A 36 kg battery is lowered blind into a steel trough and must then sit still between its ends. Two chocks at each end do this, so 240 are needed a year.

Take the trough's upright end wall as x = 0, with x toward the battery, and the line where the sloping floor meets that wall as z = 0.

- The floor falls away from the wall at 14.8 degrees. The bend between them has a small inner radius.
- The battery's end face stands at x = 24.5, its underside at z = 5.3. It needs 1 to 2 mm of play.
- The wall is 130 high.
- The chock is glued into the trough.
- The battery may arrive up to 15 mm out of place and must be led in.
- Jolts of three times its weight press it against the two chocks at one end: 530 N each.
- Damp, -20 to 50 °C. The case is plastic and must not be scratched.

Rubber suits both the plastic case and the jolts, and EPDM stands damp and frost. Cut from 20 mm sheet, the chock's whole profile comes in one pass, with no mould.

It is 23 mm deep from wall to battery, which leaves 1.5 mm of play. The foot is cut to the floor's slope, so the chock stands square, and its lower corner at the wall is taken off to clear the bend.

The face toward the battery is upright for 78 mm. Above that it leans back 18 mm over the next 50, so a battery 15 mm out of place slides in under its own weight. The top is still 5 mm thick, and at 128 mm overall the chock stays below the wall's edge.

About 67 mm of the upright face touches the battery. A jolt then presses with 530 / (20 x 67) = 0.4 MPa, which squeezes firm rubber by roughly a tenth.

The model, in build123d:

```python
"""End chock."""

from build123d import *

TUB_T = 1.5
WELL_Y = 276
WELL_Z = 165
WELL_FLAT, WELL_KNEE = 170, 193  # half the level floor; the height at which both ramps begin
RAKE = (WELL_KNEE - WELL_Z) / (WELL_Y - WELL_FLAT)
BATTERY, BATTERY_PLAY = (265, 500, 230), 1.5
CHOCK_T = 20
END_CHOCK = (WELL_Y - TUB_T - BATTERY[1] / 2 - BATTERY_PLAY, 128, 18, 50, RAKE)  # it stands on the ramp


def chock(w, h, slope_w, slope_h, rake=0):
    """The battery lies toward -x, and y is up. The origin is the foot's edge on the battery's side: x = 23, z = -6.1 in the brief."""
    with BuildPart() as block:
        with BuildSketch():
            Polygon((0, 0), (w - 2, (w - 2) * rake), (w, w * rake + 2), (w, h), (slope_w, h), (0, h - slope_h), align=None)
        extrude(amount=CHOCK_T / 2, both=True)
    return block.part


result = chock(*END_CHOCK)
```
